Inside a gear drum, something must keep a ball bearing from leaving its seat. Eight a year are needed.

All sizes are about the shaft's axis, with heights from the drum's floor. The bearing is 28 mm outside, flush with the floor, and may be touched only outside 24 mm diameter. A 19 mm shaft shoulder turns inside it. Six M4 cap screws on a 35 mm circle, every 60 degrees from 0, already hold the drum down. Their heads are 7 mm across and 4 mm high, and may clamp this part too. Two 3 mm grease channels open on the same circle at 90 and 270 degrees and must stay open.

A 32 mm flange turns 5.5 mm above the floor, and the drum's cavity is 54 mm across. The bearing may push out with 400 N. Everything runs in grease.

Height settles this one. Screw heads of 4 mm under a flange at 5.5 mm leave 1.5 mm, so a 1 mm disc keeps 0.5 mm of air. At that thickness I want spring steel. It is laser-cut, then tumbled to take off burrs that could get into the gear.

The bore is 24 mm, so the disc overlaps only the outer ring, by 2 mm all round. The outside is 44 mm, which covers the screw heads.

The disc is held at six points 18 mm apart. Each span takes 400 / 6 = 67 N. Treated as a simple beam, that is 67 × 18 / 8 = 150 N mm on the 5.5 mm of width left beside a hole, or about 165 MPa. Spring steel bears that easily.

There are twelve 4.5 mm holes, every 30 degrees. Six take the screws, and two of the others lie over the grease channels. The disc fits whichever way it is dropped in.

The part in FreeCAD (millimetres):

```python
"""Bearing retainer. The neck's screws hold it over the outer ring; the grease passes through the holes between them."""

import FreeCAD as App
import Part
from FreeCAD import Vector

CLEAR = {2: 2.4, 2.5: 2.9, 3: 3.4, 4: 4.5, 5: 5.5, 6: 6.6}
LIP_D = 24


class Large:
    """Flat strain wave gear, size 20, and its drum. z = 0 is the ring's seat; the input is toward +z."""
    neck_d, neck_pcd = 42, 35


class Leg(Large):
    """Hip pitch and knee: the near bearing lies in the drum's neck, right under the cup, bored in one chucking with the ring's seat."""
    retainer_t = 1


NECK_SCREWS = 6

retainer = Part.makeCylinder(Leg.neck_d / 2 + 1, Leg.retainer_t)
cutters = [Part.makeCylinder(LIP_D / 2, Leg.retainer_t + 2, Vector(0, 0, -1))]
for i in range(2 * NECK_SCREWS):
    hole = Part.makeCylinder(CLEAR[4] / 2, Leg.retainer_t + 2, Vector(Leg.neck_pcd / 2, 0, -1))
    hole.rotate(Vector(0, 0, 0), Vector(0, 0, 1), i * 360 / (2 * NECK_SCREWS))
    cutters.append(hole)
retainer = retainer.cut(cutters)

result = retainer
Part.show(result)
```
